Three hubs on the ironworker's shafts have to be held on endways: the flywheel, the big belt pulley and a splined gear. One part should serve all three, so we'd use 600 a year.

The flywheel and pulley have 45 mm bores and hubs 95 and 90 across. The gear's spline bore is 52.5, with gaps that reach out to 58.6, in a flat face 265 across. All bores have a 1 mm chamfer. Each shaft ends 1 mm inside its hub's outer face. The shaft ends may be tapped, but a centre hole 8 mm across must stay usable for turning. Keys or splines carry the torque. The shafts run at up to 750 rpm and are jolted at every cut, in both senses of drag, and nothing may work loose.

A plain disc does the job if it rests on the hub and not on the shaft. The shaft ends 1 mm short, so a flat washer bridges that gap and clamps the hub.

The widest opening is the gear's, whose spline gaps reach out to 58.6. At 70 across, the washer still bears on a ring over 5 wide there, and it stays inside the smallest hub.

A single bolt in the middle could be unscrewed by drag on the washer, and it would use up the centre hole. Two M10 bolts, 26 apart, cannot turn together, and both threads fit within the 45 mm shaft. Their holes are 11. Each could still shake loose on its own, and the spring lock washer under its head is no sure hold against jolts, so both go in with medium thread locker as well.

The bolts are tightened to 25 N m, not the 48 that is usual for M10 in class 8.8. Each then pulls with about 12.5 kN, which bends the washer over the gear's 58.6 opening to some 250 N/mm², not counting the holes. C45 yields at about 340. The holes leave 48 of the 70 across, so on the line through them it is about 365: the skin yields a little there, but the washer dishes only when its whole thickness yields, at some 510. At 48 N m it would be 490 without the holes and about 715 with them, and the washer would dish.

C45 plate, 7.94 thick, is laser cut, tumbled and blackened. With no step or recess to machine, one cut makes the whole part.

The model, in build123d:

```python
"""Shaft end washer."""

from functools import cache
from build123d import *

T8 = 7.94
CLEAR = {4: 4.5, 5: 5.5, 6: 6.6, 8: 9, 10: 11, 12: 13.5, 16: 17.5, 20: 22}
END_WASHER_D, END_WASHER_T, END_BOLTS = 70, T8, [(0, -13), (0, 13)]  # two bolts, so that no drag can undo them
UP = (0, 0, 1)
ON_FLOOR = (Align.CENTER, Align.CENTER, Align.MIN)
CUT = Mode.SUBTRACT


def disc(diameter, at=(0, 0)):
    with BuildSketch() as sketch:
        with Locations(at):
            Circle(diameter / 2)
    return sketch.sketch


def layer(face, z0, z1, mode=Mode.ADD, plane=Plane.XY):
    """Extrudes a face from z0 to z1 above a plane."""
    extrude(face.moved(plane.offset(z0).location), amount=z1 - z0, dir=plane.z_dir, mode=mode)


def at_level(points, z):
    return [(x, y, z) for x, y in points]


def drill(mouths, way, diameter, depth):
    with Locations(*[Plane(mouth, z_dir=way) for mouth in mouths]):
        Cylinder(diameter / 2, depth, align=ON_FLOOR, mode=CUT)


def holes(points, diameter, z0, z1):
    drill(at_level(points, z0), UP, diameter, z1 - z0)


def end_washer(bolts, outside, thickness):
    with BuildPart() as washer:
        layer(disc(outside), 0, thickness)
        holes(bolts, CLEAR[10], 0, thickness)
    return washer.part


@cache
def make_shaft_end_washer():  # its bolts go in with medium thread locker, at 25 N m: the usual 48 would dish it
    return end_washer(END_BOLTS, END_WASHER_D, END_WASHER_T)


result = make_shaft_end_washer()
```
